This plate closes the top of a welded robot stand and carries the robot's cast base. Below it is a frame of 80 mm square tube, 5 mm thick and with its corners rounded to 10 mm, 960 × 860 mm over its outside, which it must tie together for good. From the plate's centre, the base has four machined feet, each within a 256 mm square centred at (±252, ±252); they stay outside a radius of 295 mm and nothing else touches. Eight M20 screws come down through the feet at (±250, ±350) and (±350, ±250), reaching 23 mm below them, and two Ø20 dowels stand at (−295, 295) and (295, −295). The robot tilts the joint with up to 36 kN m. It works indoors, and 300 are needed a year.

The feet must sit on one plane, and welding will pull any plate out of flat. So I cut the plate from 25.4 mm S235, drill and tap it, weld it, and only then mill four seats 2 mm deep, one per foot. Their 256 mm squares take the whole of each foot.

That leaves 23.4 mm under the feet, which the screws' 23 mm of thread fills. On their 860 mm circle the worst screw sees 4 × 36 / (8 × 0.86) = 21 kN, light work for an M20. The dowel holes are reamed after the milling, so that they stand square to the seats.

At 950 × 850 mm the plate stops 5 mm inside the frame's edge all round. At the corners, where the legs end under the plate, that bares their 5 mm wall as a ledge for the weld. Along the rails the edge lies over the tube's rounding and stands 10 − √(10² − 5²) = 1.3 mm clear of it, so there the weld must fill that groove too. Nothing bears on the middle, so a Ø580 opening takes out 53 kg and still clears the feet.

The part in FreeCAD (millimetres):

```python
"""Top plate."""

import FreeCAD as App
import Part
from FreeCAD import Vector

TUBE_WALL = 5
TUBE_R = 10
TOP_L, TOP_W, TOP_T, TOP_HOLE = 950, 850, 25.4, 580
TOP_FACING = 2  # the seats of the feet are milled so deep after welding
FOOT_A = 250
FOOT_B = 350
FOOT_MID, FOOT_FACE = 252, 256  # the square that is milled at each foot
BASE_DOWEL_AT = 295
BASE_DOWEL_D = 20


def corners(x, y):
    return [(x, y), (-x, y), (-x, -y), (x, -y)]


def oblong(w, h, r, height, x=0, y=0, z=0):
    """A block with round corners, centred on x and y, that stands on z."""
    box = Part.makeBox(w, h, height, Vector(x - w / 2, y - h / 2, z))
    upright = [e for e in box.Edges if e.BoundBox.ZLength > height / 2]
    return box.makeFillet(r, upright)


def drilled(points, d):
    """Cutters for holes through the plate."""
    return [Part.makeCylinder(d / 2, TOP_T + 2, Vector(x, y, -1)) for x, y in points]


FOOT_POINTS = corners(FOOT_A, FOOT_B) + corners(FOOT_B, FOOT_A)
TOP_HOLES = drilled(FOOT_POINTS, 20)  # the plate is welded along its outer edge, clear of them
TOP_SEATS = [oblong(FOOT_FACE, FOOT_FACE, 11, TOP_FACING + 0.5, x, y, TOP_T - TOP_FACING) for x, y in corners(FOOT_MID, FOOT_MID)]
BASE_DOWEL_POINTS = corners(BASE_DOWEL_AT, BASE_DOWEL_AT)[1::2]
TOP_DOWEL_HOLES = drilled(BASE_DOWEL_POINTS, BASE_DOWEL_D)

plate = oblong(TOP_L, TOP_W, TUBE_R - TUBE_WALL, TOP_T)
plate = plate.cut(Part.makeCylinder(TOP_HOLE / 2, TOP_T + 2, Vector(0, 0, -1)))
for cutter in TOP_HOLES + TOP_SEATS + TOP_DOWEL_HOLES:
    plate = plate.cut(cutter)

result = plate
Part.show(result)
```
